- Holds the screw that adjusts two elastic cords. The cords hold up a swinging carrier of at most 1 kg.
- Datum: an M3 screw hole in the carrier's flat steel top plate, which reaches 35 mm ahead of the hole. That screw's nut is on top, with its tip 5 mm above the plate.
- At rest the cords leave toward the rear, at 35° above the plate. They should pull nearly along the adjusting screw.
- Adjusting screw: M3 × 25, pan head with a cross recess. The cords are wound on a drum 11 mm in diameter and 7 mm long, which starts 15 mm along it.
- The drum must clear the nut, and the screw's head must be reachable from the front.
- Pull: 20 N in a jolt.
- One per robot, one robot a year.

Steel strip, laser cut, bent once and painted, is the cheapest way to hold a screw at an angle. The front leg rises at 60° to the plate, so the adjusting screw through it points 30° upwards, within about 5° of the cords.

The bend lies 13 mm ahead of the fixing hole and the screw's hole 15 mm up the leg. That carries the drum over the fixing nut with about 11 mm to spare. Both holes are 3.4 mm.

The screwdriver sets the height of that hole. The screw's head faces 30° downwards, so the blade must pass over the plate's front edge, 35 mm ahead of the fixing hole. The screw's axis clears that edge by 15 + 13 × sin 30° - 35 × sin 30° = 4 mm, and a 5 mm blade by 1.5 mm. A hole 9 mm up the leg would do for the drum, but the head would then be 7.8 mm above the plate and its axis would meet the plate 7.8 / sin 30° = 15.6 mm ahead of the leg, which leaves only 13 mm in front of the 2.4 mm head.

The pull passes 21.5 mm from the fixing hole and makes 20 × 21.5 = 430 N·mm there. A strip 10 mm wide and 2 mm thick, less the hole, has 6.6 × 2² / 6 = 4.4 mm³, so the stress is 98 MPa. At 1 mm thick it would be four times that, and mild steel would yield.

The part in FreeCAD (millimetres):

```python
"""Cord anchor."""

import math
import FreeCAD as App
import Part
from FreeCAD import Vector

STRIP_W = 10
CLEAR = 3.4
PLATE_T = 2
ANCHOR_FOOT = 13
ANCHOR_BEND = 60
ANCHOR_EYE = 15  # so far up the leg, a screwdriver passes over the plate's front edge
X = Vector(1, 0, 0)
Z = Vector(0, 0, 1)

ANCHOR_LEG = Vector(0, -math.cos(math.radians(ANCHOR_BEND)), math.sin(math.radians(ANCHOR_BEND)))
ANCHOR_PULL = ANCHOR_LEG.cross(X)  # the way in which the cords pull on the tension screw

knee = Vector(0, -ANCHOR_FOOT, 0)
tip = knee + ANCHOR_LEG * (ANCHOR_EYE + 5)
end = Vector(0, 5, 0)

# The bend's inner radius is PLATE_T; both of its arcs share one centre.
inner, outer = PLATE_T, 2 * PLATE_T
centre = knee + Vector(0, outer * math.tan(math.radians(ANCHOR_BEND / 2)), outer)
middle = (ANCHOR_PULL + Z).normalize()

section = Part.Wire([
    Part.LineSegment(tip, centre - ANCHOR_PULL * outer).toShape(),
    Part.Arc(centre - ANCHOR_PULL * outer, centre - middle * outer, centre - Z * outer).toShape(),
    Part.LineSegment(centre - Z * outer, end).toShape(),
    Part.LineSegment(end, end + Z * PLATE_T).toShape(),
    Part.LineSegment(end + Z * PLATE_T, centre - Z * inner).toShape(),
    Part.Arc(centre - Z * inner, centre - middle * inner, centre - ANCHOR_PULL * inner).toShape(),
    Part.LineSegment(centre - ANCHOR_PULL * inner, tip + ANCHOR_PULL * PLATE_T).toShape(),
    Part.LineSegment(tip + ANCHOR_PULL * PLATE_T, tip).toShape(),
])
section.translate(X * (-STRIP_W / 2))

part = Part.Face(section).extrude(X * STRIP_W)
part = part.cut(Part.makeCylinder(CLEAR / 2, PLATE_T, Vector(0, 0, 0), Z))
part = part.cut(Part.makeCylinder(CLEAR / 2, PLATE_T, knee + ANCHOR_LEG * ANCHOR_EYE, ANCHOR_PULL))

result = part
Part.show(result)
```
